When a robot overruns its swivel range, a dog on the turning part pushes a slide along a pin until a crush tube on the slide folds against a lug. Design the pin; 300 a year.

All positions are from its middle. Two cast lugs with 45 mm bores hold it; at pin height their inner faces lie at ±174 mm and their outer faces at ±210 mm. The slide's bore is 45.2 mm and 62 mm long, and must run freely. One lug has a vertical 9 mm hole at 192 mm that meets the pin's bore and goes on below it as an M8 thread.

In an overrun the dog pushes with about 120 kN, friction included, 56 mm above the pin's axis, while the slide moves out to 125 mm. The pin must stay straight, since only the tubes are renewed. The place is dusty, and the pin is fitted by pushing it in from one side.

The tube takes most of the push, but the offset tries to tip the slide: 120 kN × 56 mm = 6.7 kN m. With the slide at 125 mm, 268 of the 348 mm between the lugs lie free on one side of it, so the pin sees up to 5.2 kN m. On a 45 mm section that is about 580 MPa. Mild steel would bend for good. Quenched and tempered 42CrMo4 yields at roughly 650 MPa in this size.

Bright bar is faced, chamfered 1.5 mm to find the second lug, cross-drilled and ground to 44.9 mm. That gives 0.1 mm of play in the lugs and 0.3 mm in the slide. At 420 mm long it ends flush with the lugs.

The cross hole, 9 mm at 192 mm from the middle, takes an M8 screw that keeps the pin from sliding or turning. It lies inside the lug, away from the bending.

CAD program (build123d, mm):

```python
"""Stop pin, drawn along Z from its middle; Y is up when it lies in the lugs."""

import functools
import math
from collections import namedtuple
from build123d import *

DRAFT = 1.5
RIM_BREAK = 1
PILOT_PLAY = 0.1
PAD_T = 6
BOX_H = 196
STOP_Y = 372
STOP_Z = 160
STOP_PIN_D = 45
STOP_OVERRUN = 7
DOG_W = 40
SLIDE_T = 30
CRUSH_D = 70
CRUSH_L = 116
CRUSH_TAPER = (1.5, 12)
STOP_TRAVEL = (DOG_W + SLIDE_T) / 2 + STOP_OVERRUN  # each way from the middle
STOP_LUG_X = 214
PITCHES = {3: 0.5, 4: 0.7, 5: 0.8, 6: 1, 8: 1.25, 10: 1.5, 12: 1.75, 16: 2, 20: 2.5}
POINT = math.tan(math.radians(31))  # a drill's cone, per radius


def polar(r, angle, centre=(0, 0)):
    return (centre[0] + r * math.cos(math.radians(angle)), centre[1] + r * math.sin(math.radians(angle)))


def up(z, x=0, y=0):
    return Plane((x, y, z), (1, 0, 0), (0, 0, 1))


def lathe(outer, inner=()):
    """A body of revolution about Z from (diameter, z) along its outside and along its bore, both with z rising."""
    inner = list(inner) or [(0, outer[0][1]), (0, outer[-1][1])]
    with BuildPart() as turned:
        with BuildSketch(Plane.XZ) as section:
            Polygon(*[(d / 2, z) for d, z in list(outer) + inner[::-1]], align=None)
        revolve(section.sketch, Axis.Z)
    return turned.part


def stepped(z, *steps, edge=0.5, bore=False):
    """(diameter, z) along steps (diameter, up to z) that start at z; outer corners are chamfered."""
    way, points = (-1 if bore else 1), []
    for k, (d, end) in enumerate(steps):
        free = [not 0 <= j < len(steps) or way * (d - steps[j][0]) > 2 * edge for j in (k - 1, k + 1)]
        points += [(d - way * 2 * edge, z), (d, z + edge)] if free[0] and edge and d else [(d, z)]
        points += [(d, end - edge), (d - way * 2 * edge, end)] if free[1] and edge and d else [(d, end)]
        if k and 0 < abs(d - steps[k - 1][0]) < 0.5:  # a relief begins with a shallow ramp
            j = len(points) - 2 - free[1]
            j, shift = (j, 1) if d < steps[k - 1][0] else (j - 1, -1)
            points[j] = (points[j][0], points[j][1] + shift)
        z = end
    return points


Holes = namedtuple("Holes", "name plane spots kind d depth")
CLEAR = {3: 3.4, 4: 4.5, 5: 5.5, 6: 6.6, 8: 9, 10: 11, 12: 13.5, 16: 17.5, 20: 22}
COUNTERBORE = {6: 11, 8: 15, 10: 18, 12: 20}
SINK = 13.5


def tap_drill(d):
    return {8: 6.8, 12: 10.2}.get(d, round(d - PITCHES[d], 1))


@functools.cache
def hole_shape(kind, d, depth):
    bore = {"tap": tap_drill, "sink": CLEAR.get, "counterbore": CLEAR.get}.get(kind, float)(d)
    end = depth + 3 * PITCHES[d] if kind == "tap" else depth
    mouth = {"drill": lambda: [(d, 0)], "tap": lambda: [(bore, -depth), (d, -depth), (d, 0)], "ream": lambda: [(d, -0.8), (d + 1.6, 0)], "sink": lambda: [(bore, (bore - SINK) / 2), (SINK, 0)],
             "mouth": lambda: [(d, -RIM_BREAK), (d + 2 * RIM_BREAK, 0)],
             "counterbore": lambda: [(bore, -d - 0.5), (COUNTERBORE[d], -d - 0.5), (COUNTERBORE[d], 0)]}[kind]()
    tip = [(0, -end - bore / 2 * POINT)] if bore <= 25 else [(0, -end)]
    return lathe(tip + [(bore, -end)] + mouth + [(mouth[-1][0], 2)], [(0, 2)])


def drilled(table):
    """The cutters for a table of holes."""
    return [hole_shape(h.kind, h.d, h.depth).moved(h.plane.location * Pos(*spot)) for h in table for spot in h.spots]


STOP_GAP = STOP_TRAVEL + SLIDE_T / 2 + CRUSH_L - (STOP_Z - CRUSH_D / 2 + CRUSH_TAPER[0] - PAD_T) * math.tan(math.radians(DRAFT))  # the lugs' inner faces where their mould parts, 154 below the pin; the draft opens them to 174 at its height
STOP_SCREW = up(BOX_H, (STOP_GAP + STOP_LUG_X) / 2, STOP_Y)
STOP_PIN_END = STOP_LUG_X - 4
STOP_PIN = (stepped(-STOP_PIN_END, (STOP_PIN_D - PILOT_PLAY, STOP_PIN_END), edge=1.5), [])


def cross(z, turn, r):
    """A plane for a cross hole along the Y of a frame that is turned about Z."""
    return Plane((*polar(r, turn + 90), z), (0, 0, 1), (*polar(1, turn + 90), 0))


STOP_PIN_HOLES = [Holes("screw", cross(STOP_SCREW.origin.X, 0, STOP_PIN_D / 2), [(0, 0)], "drill", CLEAR[8], STOP_PIN_D + 1)]


def turned(profile, holes=(), *cuts):
    with BuildPart() as piece:
        add(lathe(*profile))
        if holes or cuts:
            add([*drilled(holes), *cuts], mode=Mode.SUBTRACT)
    return piece.part


result = turned(STOP_PIN, STOP_PIN_HOLES)
```
